In a small air press, the ram hangs on a rail carriage. This part joins the carriage to the ram's other pieces. The datum is the carriage's middle; x is across, z up.

- Carriage behind: M5 threads at x = ±19, z = ±15, in a flange 8.9 mm thick.
- Ram plate: lies on top at z = 35, held by M5 screws from above at x = ±8, 5 mm in front of the carriage's face.
- Two gussets: their backs stand 10 mm in front of the carriage's face, at x = ±29. M4 screws enter them from behind at z = 15.
- Fixed cheeks stand at x = ±38, and the part travels 75 mm between them.
- The 402 N of pressing runs down an axis in front of the part. If the workpiece resists 5 mm off that axis, the part must take 2 N·m.
- Yearly quantity: 20. Oil splashes reach it.

Gussets and carriage leave exactly 10 mm between them, so the part is a 10 mm plate. At 72 mm wide it runs 2 mm clear of each cheek. It reaches from z = -31 to 35 and so covers the carriage's screw pattern.

The 2 N·m tilt is light: over the 30 mm between screw rows it comes to 67 N a row. What decides the details is room for screws. The carriage screws are sunk 5.5 mm from the front, which leaves 4.5 mm under their heads; an M5 x 12 then reaches 7.5 mm into the 8.9 mm flange. The gusset screws are sunk 4.5 mm from the rear, so an M4 x 12 reaches 6.5 mm into each gusset. Two M5 threads, 12 mm deep, enter the top edge in mid-thickness with 2.5 mm of metal on each side.

It is milled from 6061-T6 plate in two clampings, with the edge threads made in a jig, and anodised.

The model, in CadQuery:

```python
"""Slide plate. x and z count from the carriage's middle; y counts rearward from the pressing axis, which lies 41 mm in front of the carriage's face."""

import cadquery as cq

SIDES = (-1, 1)
G18, G14 = 9.73, 13.16
THREAD_PITCH = {3: 0.5, 4: 0.7, 5: 0.8, 6: 1, 8: 1.25, G18: 0.907, 10: 1.25, 12: 1, G14: 1.337}
CORE = {3: 2.5, 4: 3.3, 5: 4.2, 6: 5, 8: 6.8, G18: 8.8, 10: 8.8, G14: 11.8}
CLEAR = {3: 3.4, 4: 4.5, 5: 5.5, 6: 6.6, 8: 9}
COUNTERBORE = {4: 8, 5: 9.5, 6: 11, 8: 14}
SINK = {4: 4.5, 5: 5.5, 6: 6.5, 8: 8.5}
CARRIAGE_ACROSS = 38
CARRIAGE_ALONG = 30
RIB_T = 12
HEAD_W = 100
SLIDE_FACE, SLIDE_T = 31, 10
SLIDE_PLAY, SLIDE_LOW, SLIDE_TOP = 2, -31, 35  # play: to each cheek
SLIDE_W = HEAD_W - 2 * (RIB_T + SLIDE_PLAY)
RAM_SCREW_X = 8
GUSSET_SCREW = 20
GUSSET_X = 29


def counterbored(body, d):
    return body.cboreHole(CLEAR[d], COUNTERBORE[d], SINK[d], SLIDE_T)


def tapped(body, d, depth):
    """Blind threads, drilled three pitches deeper."""
    return body.cboreHole(CORE[d], d, depth, depth + 3 * THREAD_PITCH[d])


front = cq.Workplane("XZ", origin=(0, SLIDE_FACE, 0))
rear = cq.Workplane("ZX", origin=(0, SLIDE_FACE + SLIDE_T, SLIDE_TOP - GUSSET_SCREW))
top = cq.Workplane("XY", origin=(0, SLIDE_FACE + SLIDE_T / 2, SLIDE_TOP))

plate = (
    cq.Workplane("XY", origin=(0, SLIDE_FACE, SLIDE_LOW))
    .box(SLIDE_W, SLIDE_T, SLIDE_TOP - SLIDE_LOW, centered=(True, False, False))
    .faces("<Z")
    .edges("|Y")
    .chamfer(2)
)
plate = counterbored(plate.copyWorkplane(front).rarray(CARRIAGE_ACROSS, CARRIAGE_ALONG, 2, 2), 5)
plate = counterbored(plate.copyWorkplane(rear).pushPoints([(0, s * GUSSET_X) for s in SIDES]), 4)
plate = tapped(plate.copyWorkplane(top).pushPoints([(s * RAM_SCREW_X, 0) for s in SIDES]), 5, 12)

result = plate
```
